This is the fixed body of a small motorised slide. A 30 mm long carriage runs inside it on balls. Datum: x along the travel, z up, origin at the middle of the underside.

- Balls of 2 mm run on this part in four rows, at y ±12.3, z 8.0 and 13.2, pressing at 45°.
- The carriage travels 14.5 mm one way and 13.8 mm the other, onto stops 0.5 and 1.2 mm thick on the end blocks. Its keel is 24.4 wide, underside at z 6.5; its wings pass at z 15.3.
- A rack 0.96 mm high, 1.15 deep and 58 long is glued in on each side at z 10.6, its back at y ±13.9.
- Bench: M3 screws at x ±15, y ±9.5; 2 mm dowels at x ±15, y 0.
- End blocks: M2.5 screws at y ±14.25, z 4.
- Circuit board: 11.6 wide, underside at z 3.5 on 0.25 mm film, M1.6 screws at (20, 3.6) and (−7.5, −3.6).
- Load: 30 N down or sideways at z 21.
- Dry laboratory; 150 a year.

The balls roll on this part, so it has to be hard, and a laboratory wants no rust. I mill it from stainless steel 420, harden it, grind the raceways and passivate it.

Carriage, travel and stops add up to a length of 30 + 14.5 + 13.8 + 0.5 + 1.2 = 60 mm. The section is a channel 36 × 15 mm with walls 4.6 mm thick. A ridge on each wall carries one raceway above and one below, with the rack's groove between them. The raceways have a radius of 1.04 mm, close to the ball's, to spread the contact. They fall away by 0.05 mm over the last millimetre, so balls take up load gently when the carriage is slid in at assembly. In use they stay 5 mm short of the ends.

The floor is 6 mm thick, just below the keel. Counterbores down to z 2.7 sink the M3 heads in it. A 12 mm wide bed at z 3.25 takes film and board. Two 2 mm holes in the front wall run into the counterbores.

The model, in FreeCAD:

```python
"""Drilled base."""

import math
import FreeCAD as App
import Part
from FreeCAD import Vector

LEAD_IN = 0.3
PITCH = {1.6: 0.35, 2: 0.4, 2.5: 0.45, 3: 0.5, 4: 0.7}  # ISO metric coarse
CLEAR = {1.6: 1.8, 2: 2.2, 2.5: 2.7, 3: 3.4}
BASE_X, BASE_Y, BASE_TOP, BASE_EDGE = 30, 18, 15, 0.3  # half length, half width, height
WALL_Y, RIDGE_Y, FLOOR_Z = 13.4, 12.6, 6
BED_Y, BED_Z = 6, 3.25
PATTERN_LONG, PATTERN_SHORT = 30, 19  # M3 pattern for the bench: along x and along y
MOUNT_HOLES = [(i * PATTERN_LONG / 2, k * PATTERN_SHORT / 2) for i in (-1, 1) for k in (-1, 1)]
MOUNT_BORE, MOUNT_SEAT = 6, 2.7
END_HOLES, END_THREAD = [(-14.25, 4), (14.25, 4)], 6.5  # M2.5, for the blocks
SIDE_HOLES, SIDE_HOLE_D = [(-15, 3.8), (15, 3.8)], 2
BASE_DOWELS = [(-PATTERN_LONG / 2, 0), (PATTERN_LONG / 2, 0)]  # for the bench's dowels
BALL_D, BALL_Y, BALL_RISE, GUIDE_Z = 2, 12.3, 2.6, 10.6
RACE_R, RACE_DEPTH = 0.52 * BALL_D, 0.15  # a raceway's radius, and its depth in the flank
RUN_IN, RUN_IN_L = 0.05, 1  # each raceway falls away at its ends, so the balls take up their load gently
FLANK = (BALL_D / 2 - RACE_DEPTH) * math.sqrt(2)  # height from a ball's centre to the flank
RACK_H = 1
RACK_DEPTH = 1.3
DOWEL_D = 2
BOARD_HOLES = [(20, 3.6), (-7.5, -3.6)]


def level(z, spots):
    return [Vector(x, y, z) for x, y in spots]


def across(x, spots):
    """Points in the plane of y and z."""
    return [Vector(x, y, z) for y, z in spots]


def beside(y, spots):
    """Points in the plane of x and z."""
    return [Vector(x, y, z) for x, z in spots]


def mirrored(half):
    """A whole outline from the half on the plus side of its first axis."""
    return half + [(-u, v) for u, v in reversed(half) if u]


def outline(points):
    return Part.Face(Part.makePolygon(points + points[:1]))


def holes(spots, d, run):
    """Holes that start at the spots; run is their direction and depth."""
    return [Part.makeCylinder(d / 2, run.Length, spot, run) for spot in spots]


def lead_in(spots, d, size=LEAD_IN):
    """Chamfers the mouths of holes that go up."""
    return [Part.makeCone(d / 2 + size, d / 2, size, spot) for spot in spots]


def core_depth(m, depth):
    """How deep the tap drill goes for a blind thread."""
    return round(depth + 1.5 * PITCH[m] + 0.1, 1)


def tapped(spots, m, depth, direction):
    return holes(spots, m, direction * depth) + holes(spots, m - PITCH[m], direction * core_depth(m, depth))


def base_race(y):
    """Height of the base's upper flank above the middle of the guide."""
    return BALL_RISE - FLANK + y - BALL_Y


def race_axes():
    """y and z of the four raceways' axes."""
    shift = (BALL_D / 2 - RACE_R) / math.sqrt(2)
    return [(side * (BALL_Y + shift), GUIDE_Z + row * (BALL_RISE - shift)) for side in (-1, 1) for row in (-1, 1)]


def race_profile(end):
    """(radius, x) along a raceway."""
    return [(RACE_R + RUN_IN, -end), (RACE_R, RUN_IN_L - end), (RACE_R, end - RUN_IN_L), (RACE_R + RUN_IN, end)]


def raceways(end):
    races = []
    for y, z in race_axes():
        points = [(-end, y), *[(x, y + math.copysign(r, y)) for r, x in race_profile(end)], (end, y)]
        section = outline(level(z, points))
        races.append(section.revolve(Vector(0, y, z), Vector(1, 0, 0), 360))
    return races


def make_base():
    ridge = [(y, GUIDE_Z + k * base_race(y)) for k, y in ((1, WALL_Y), (1, RIDGE_Y), (-1, RIDGE_Y), (-1, WALL_Y))]
    half = [(BASE_Y - BASE_EDGE, 0), (BASE_Y, BASE_EDGE), (BASE_Y, BASE_TOP - BASE_EDGE), (BASE_Y - BASE_EDGE, BASE_TOP), (WALL_Y, BASE_TOP)]
    points = mirrored(half + ridge + [(WALL_Y, FLOOR_Z), (BED_Y, FLOOR_Z), (BED_Y, BED_Z)])
    base = outline(across(-BASE_X, points)).extrude(Vector(2 * BASE_X, 0, 0))

    rack_y = RIDGE_Y + RACK_DEPTH
    cuts = [Part.makeBox(2 * BASE_X, 2 * rack_y, RACK_H, Vector(-BASE_X, -rack_y, GUIDE_Z - RACK_H / 2))]
    cuts += raceways(BASE_X)
    cuts += holes(level(0, BASE_DOWELS), DOWEL_D, Vector(0, 0, BED_Z))
    cuts += lead_in(level(0, BASE_DOWELS), DOWEL_D)
    cuts += holes(level(0, MOUNT_HOLES), CLEAR[3], Vector(0, 0, FLOOR_Z))
    cuts += holes(level(MOUNT_SEAT, MOUNT_HOLES), MOUNT_BORE, Vector(0, 0, FLOOR_Z - MOUNT_SEAT))
    cuts += holes(level(0, BOARD_HOLES), 1.6, Vector(0, 0, BED_Z))
    for way in (-1, 1):
        cuts += tapped(across(way * BASE_X, END_HOLES), 2.5, END_THREAD, Vector(-way, 0, 0))
    for tool in cuts:
        base = base.cut(tool)
    return base


base = make_base()
for hole in holes(beside(-BASE_Y, SIDE_HOLES), SIDE_HOLE_D, Vector(0, BASE_Y - PATTERN_SHORT / 2, 0)):
    base = base.cut(hole)

result = base.removeSplitter()
Part.show(result)
```
